A splint on the back of the hand needs a strap from the little finger's side. It stays on the splint for good; a hook-faced strap, 18 mm wide under the palm, comes from the other side and fastens to it under the palm.

Your anchor is a round bar, 4 mm thick, between two lugs 20.4 mm apart. There is 2.1 mm of free space all round the bar. Taking the bar's axis as datum, the edge of the hand stands about 6 mm further out, and the palm lies about 38 mm below. The hook-faced strap ends 14 mm inward of the bar. The two must overlap by at least 40 mm, and slant by 12 degrees so as to stay behind the creases of the palm.

The pull is 28 N, in daily use, on a sweaty hand. We make 50 a year with one sewing machine.

The bar is fixed at both ends, so the strap is folded round it and sewn to itself. The fold and its box stitch are 27 mm long, one and a half times the strap's width.

The material is loop-faced webbing, laser-cut, 18 mm wide and 1.5 mm thick. That leaves 0.6 mm round the bar. The strap crosses the bar at its slant of 12 degrees, so it takes 18 / cos 12 = 18.4 mm of the bar's length and strays 0.6 mm to each side on its way round: about 0.4 mm is left beside each lug. At 28 N a single ply sees 28 / 27 = 1 MPa, so strength doesn't set the size; the width matches the other strap's.

From the bar it runs 8 mm along the slope of the hand, bends down by 50 degrees, drops 9 mm past the edge and turns by 90 degrees under the palm. The inner radii of 12 and 13 mm keep it off the edge of the hand. The last 60 mm are flat and give about 50 mm of overlap.

The part in CadQuery (millimetres):

```python
"""Hand strap. Loop-faced: from the splint's bar round the edge of the hand and across the palm.

X is the bar's axis, and the strap leaves it toward -Y. Y and Z are tipped with the slope of the hand:
turned by 40 degrees about X, the strap lies as worn, with its last run level under the palm.
"""

import math
import cadquery as cq

WEBBING = 1.5
EASE = 0.05  # between the folded end and the strap
HAND_STRAP_WIDTH = 18
HAND_STRAP_SLOPE = 40
HAND_STRAP_RUN = [8, (12, 50), 9, (13, 90), 59]  # under the hand
STRAP_BAR = 4
FOLD_ANGLE, FOLD_LAP = 45, 1.5 * HAND_STRAP_WIDTH  # the folded end closes on the strap, and is box-stitched to it
HAND_STRAP_SKEW = 12


def run_line(runs, thick, start=(0, 0), heading=180):
    """The middle of a strap's thickness on the YZ plane. A positive angle turns it to the left."""
    at, edges = cq.Vector(0, *start), []
    toward = lambda angle: cq.Vector(0, math.cos(math.radians(angle)), math.sin(math.radians(angle)))
    for run in runs:
        if isinstance(run, tuple):
            radius, angle = run[0] + thick / 2, run[1]
            side = math.copysign(90, angle)
            centre = at + toward(heading + side) * radius
            edges.append(cq.Edge.makeThreePointArc(*(centre + toward(heading - side + angle * k / 2) * radius for k in range(3))))
            heading += angle
        else:
            edges.append(cq.Edge.makeLine(at, at + toward(heading) * run))
        at = edges[-1].endPoint()
    return edges


def sheet(edge):
    """The face that the edge leaves along X: one side of a prism on the edge and a point beside it."""
    start, end = edge.startPoint(), edge.endPoint()
    if edge.geomType() == "LINE":
        apex = start + edge.tangentAt(0).cross(cq.Vector(1, 0, 0))
    else:
        apex = edge.arcCenter()
    profile = cq.Wire.assembleEdges([edge, cq.Edge.makeLine(end, apex), cq.Edge.makeLine(apex, start)])
    prism = cq.Solid.extrudeLinear(profile.translate(cq.Vector(-100, 0, 0)), [], cq.Vector(200, 0, 0))
    middle = cq.Vertex.makeVertex(*edge.positionAt(0.5).toTuple())
    return min(prism.Faces(), key=lambda face: face.distance(middle))


def tailored(line, thick, keep):
    """Cloth that follows the line, trimmed by a solid, with its edges cut square to it."""
    cloth = []
    for edge in line:
        for face in sheet(edge).intersect(keep.val()).Faces():
            cloth += [face.thicken(way * thick / 2) for way in (1, -1)]
    return cq.Workplane().newObject(cloth).combine()


def hand_strap_line():
    """From its end, which lies on the outside of the strap, up round the splint's bar, and down under the hand."""
    first, (radius, angle), upright, (low_radius, _), _ = HAND_STRAP_RUN
    over, middle, turn = WEBBING + EASE, (STRAP_BAR + WEBBING) / 2, math.radians(FOLD_ANGLE)
    closing = (2 * middle * math.cos(turn) - over) / math.sin(turn)
    lying = first - 2 * middle * math.sin(turn) - closing * math.cos(turn)
    last = math.degrees((FOLD_LAP - lying - (radius + over) * math.radians(angle) - upright) / (low_radius + over))
    fold = [(STRAP_BAR / 2, 180 + FOLD_ANGLE), closing, (STRAP_BAR / 2, -FOLD_ANGLE), lying, (radius + over, angle), upright, (low_radius + over, last)]
    end = run_line(fold, WEBBING, (0, -middle), 0)[-1].endPoint()
    back = [(run[0], -run[1]) if isinstance(run, tuple) else run for run in fold[::-1]]
    return run_line(back + HAND_STRAP_RUN, WEBBING, (end.y, end.z), angle + last)


way = (
    cq.Workplane("XY")
    .box(HAND_STRAP_WIDTH, 600, 600)
    .rotate((0, 0, 0), (0, 0, 1), HAND_STRAP_SKEW)
    .rotate((0, 0, 0), (1, 0, 0), -HAND_STRAP_SLOPE)
)

result = tailored(hand_strap_line(), WEBBING, way)
```
